This piece ties a toothed belt to the plate that it pulls, through a narrow slot in a guard.

Datum: the axis plate's face is z 0, the belt loop's centre line is y 0, and x runs along the belt.
- Belt: 15 wide, middle at z 13.5, back at y 10.37. A bought toothed plate, 40 x 25, grips it from the other side with M3 threads at x ±14, z 4 and 23.
- Guard: sheet at z 27.8 to 29, slot 4 mm wide, centred at y 11.37.
- Moving plate: underside at z 27, relieved to z 31 over the guard. Its pocket is 48 x 16, centred at y 16.37, with the floor at z 36.5. Two M4 screws come through the floor at x ±9, y 17.37.
- A sensor flag shares the M3 screws, on the face at y 22.37.

Peak pull is 180 N, either way. 120 a year.

The guard's slot decides the shape: a body below it, a head above it and a thin neck between. All three are milled from one piece of 6061, 40 mm long.

The neck is 2 mm thick, which leaves 1 mm on each side in the slot. It is strong because the pull runs along its length. The belt lies 17.5 mm below the head, so bending is 180 x 17.5 = 3,150 N mm on a section 2 x 40: 3,150 / 533 = 6 MPa.

The neck runs from z 26 to 31, so body and head clear the guard's sheet by about 2 mm.

The body is 12 mm thick, with its flat face on the belt's back and four 3.4 mm holes for the clamp screws. The 5.5 mm head reaches the pocket's floor and is tapped through for the two M4 screws. The body's bottom edge stays 1 mm off the axis plate.

The model, in build123d:

```python
"""Belt clamp."""

import math
from functools import cache
from build123d import *

PITCH = {3: 0.5, 4: 0.7, 5: 0.8, 8: 1.25, 10: 1.5}
CLEAR = {3: 3.4, 4: 4.5, 5: 5.5, 8: 9, 10: 11}  # ISO 273 medium
SEAT = 1  # the moving plate's guide rails are sunk this deep in the axis plate
BLOCK_15 = (34, 61.4, 39.4, 4.3, 28, 26, 5)
RIDE = BLOCK_15[4] - SEAT
BELT_PITCH = 3
BELT_BACK = 1.2
PITCH_LINE = 0.38
PULLEY_TEETH = 20
BELT_Z = 13.5
CLAMP_L = 40
CLAMP_T = 12
CLAMP_SCREWS = (28, 19)
CLAMP_Y = round(PULLEY_TEETH * BELT_PITCH / (2 * math.pi) - PITCH_LINE, 2) + BELT_BACK
NECK_W, NECK_H, CLAMP_HEAD = 2, 4, 5.5  # the neck's thickness; from the moving plate's underside up to the head; the head's height
CLAMP_TOP = RIDE - 1
CLAMP_MID = CLAMP_Y + CLAMP_T / 2
CLAMP_FIXING = [(x, CLAMP_MID + NECK_W / 2) for x in (-9, 9)]
WAY = {"X": Vector(1, 0, 0), "Y": Vector(0, 1, 0), "Z": Vector(0, 0, 1)}
DOWN = (Align.CENTER, Align.CENTER, Align.MAX)
CENTRE = [(0, 0)]
CUT = Mode.SUBTRACT


def across(size, middle=0):
    return middle - size / 2, middle + size / 2


def corners(length, width=None, at=(0, 0)):
    return [(x, y) for x in across(length, at[0]) for y in across(width or length, at[1])]


def plane(axis, level):
    return {"X": Plane.YZ.offset(level), "Y": Plane.XZ.offset(-level), "Z": Plane.XY.offset(level)}[axis]


def on(side, level, points=CENTRE):
    """Places on the face that looks toward side ("+Z", "-Y", ...), with z out of it; points give the other two coordinates."""
    out = WAY[side[1]] * (1 if side[0] == "+" else -1)
    return [Plane(plane(side[1], level).from_local_coords(p), x_dir=WAY["Y" if side[1] == "X" else "X"], z_dir=out).location for p in points]


def block(x, y, z, mode=Mode.ADD):
    with Locations((sum(x) / 2, sum(y) / 2, sum(z) / 2)):
        Box(abs(x[1] - x[0]), abs(y[1] - y[0]), abs(z[1] - z[0]), mode=mode)


def drill(places, d, depth):
    with Locations(*places):
        Cylinder(d / 2, depth, align=DOWN, mode=CUT)


def tap(places, m, depth, blind=True):
    drill(places, m, depth)
    if blind:
        drill(places, round(m - PITCH[m] + 0.01, 1), depth + 3 * PITCH[m])


@cache
def make_belt_clamp():
    with BuildPart() as clamp:
        head = RIDE + NECK_H
        block(across(CLAMP_L), (CLAMP_Y, CLAMP_Y + CLAMP_T), (1, head + CLAMP_HEAD))
        block(across(CLAMP_L), (CLAMP_Y + NECK_W, CLAMP_Y + CLAMP_T), (CLAMP_TOP, head), CUT)
        drill(on("+Y", CLAMP_Y + CLAMP_T, corners(*CLAMP_SCREWS, (0, BELT_Z))), CLEAR[3], CLAMP_T)
        tap(on("+Z", head + CLAMP_HEAD, CLAMP_FIXING), 4, CLAMP_HEAD, blind=False)
    return clamp.part


result = make_belt_clamp()
```
